- Role: the pivot of a double crank that raises one end of a pallet-lifting beam.
- Datum: middle of the crank's pedestal, on the pivot axis.
- Pedestal: 60 mm wide, with two PTFE-lined bushes of 15.9 mm bore, each 15.9 mm long and centred 21.6 mm from the datum.
- Crank cheeks: two steel plates 9.5 mm thick, their inner faces 37.65 mm from the datum. Each has a reamed 12 mm hole. They must stay parallel, and at that distance.
- Other pins join the same two cheeks, so this one passes no torque between them.
- Motion: 54° back and forth at each lift, without grease.
- Load: 3.3 kN across the axis, shared by the two cheeks; nearly double if the lift jams.
- 2,000 a year.

PTFE-lined bushes last only on a smooth, hard surface. So the part starts as hardened ground shafting of 15.875 mm, and the running surface is left as bought. Only the ends are turned.

Each end steps down to 12.035 mm over 9.5 mm, a press fit in the cheek's 12 mm hole that needs no clip or thread. The shoulders are 75.3 mm apart. The cheeks are pressed up against them, so the shaft itself sets their distance.

The bending is greatest at the bushes: 1,650 N x 20.9 mm on 393 mm³ is 88 MPa, and about 165 MPa if the lift jams. At the shoulder, where the section drops to 12 mm, it is 1,650 x 4.8 / 170 = 47 MPa. The ends finish flush with the cheeks and have 0.5 mm chamfers to start the press.

The part in CadQuery (millimetres):

```python
"""Crank shaft."""

import cadquery as cq

T6 = 6.35
T10 = 9.53
LEAD_IN = 0.5
PRESS = 0.035

PIN_D = 12
CRANK_SHAFT_D = 15.875
SIDE_PLAY = 0.3
LINK_Y = 31
CHEEK_Y = LINK_Y + T6 + SIDE_PLAY

result = (
    cq.Workplane("XY")
    .circle(CRANK_SHAFT_D / 2)
    .extrude(CHEEK_Y, both=True)
    .circle((PIN_D + PRESS) / 2)
    .extrude(CHEEK_Y + T10, both=True)
    .faces("<Z or >Z")
    .edges()
    .chamfer(LEAD_IN)
)
```
